A linear actuator lifts the brush deck of a floor-cleaning robot. Its upper eye needs a support on each side; design that support, the same for both sides.

Datum is the eye's centre. The eye is 21 mm wide on an 8 mm pin, and each support's inner face lies 11 mm from the eye's middle. The steel base plate's top is 110 mm below. The actuator passes down through an opening in it that ends 24 mm ahead of the eye. From 16 mm below the eye, the actuator's body reaches 19 mm ahead and behind, and it is wider than the gap between the supports. A battery stands 26 mm behind the eye; ahead, stay within 68 mm.

The actuator pulls down with 900 N at most, shared by two supports. Indoors, some damp. 400 a year.

A straight post under the eye is impossible: the actuator's body and the opening are there, and the battery blocks the rear. So the post is a gallows. Its column stands 27 to 66 mm ahead of the eye, 3 mm past the edge of the opening and 8 mm clear of the body. An arm 26 mm high reaches back to the eye, and its underside passes 3 mm above the body.

Each post takes 450 N. Where the arm meets the column, the moment is 450 × 27 = 12,150 N mm. In 6 mm plate that gives 12,150 / (6 × 26² / 6) = 18 MPa. The bend is worse: from its inner corner to the slanted edge it is 24.5 mm deep, and the middle of that section lies 37.6 mm ahead of the eye. There 450 × 37.6 = 16,920 N mm gives 16,920 / (6 × 24.5² / 6) = 28 MPa, and direct compression adds 3 MPa. At 31 MPa, S235 is ample.

The part is flat, laser cut in one pass with its 8.4 mm eye, and welded to the base plate along a 39 mm foot. It is powder coated with the frame. The upper front corner is cut off at a slant, since the 24.5 mm left at the bend is enough.

The model, in OpenSCAD:

```openscad
// Actuator post. A gallows about its eye; the column stands toward +x.

$fn = 96;

BASE_Z = 245;
BASE_T = 5;
BASE_TOP = BASE_Z + BASE_T;
CLEVIS_T = 6;
EYE_D = 8;
EYE_PLAY = 0.4;
DECK_ANCHOR_Z = 360;
FILLET_R = 4;

foot = BASE_TOP - DECK_ANCHOR_Z;

// Rounds inner corners, then outer ones.
module rounded(r) {
    offset(r = r) offset(delta = -r)
        offset(r = -r) offset(delta = r)
            children();
}

// The arm and column run on past the eye's centre and the foot,
// so that trimming leaves those ends square.
module gallows() {
    over = 2 * FILLET_R;
    intersection() {
        rounded(FILLET_R)
            polygon([
                [-over, -13], [27, -13], [27, foot - over], [66, foot - over],
                [66, -40], [40, 13], [-over, 13]
            ]);
        translate([0, foot]) square(200);
    }
}

linear_extrude(height = CLEVIS_T)
    difference() {
        union() {
            gallows();
            circle(r = 13);
        }
        circle(d = EYE_D + EYE_PLAY);
    }
```
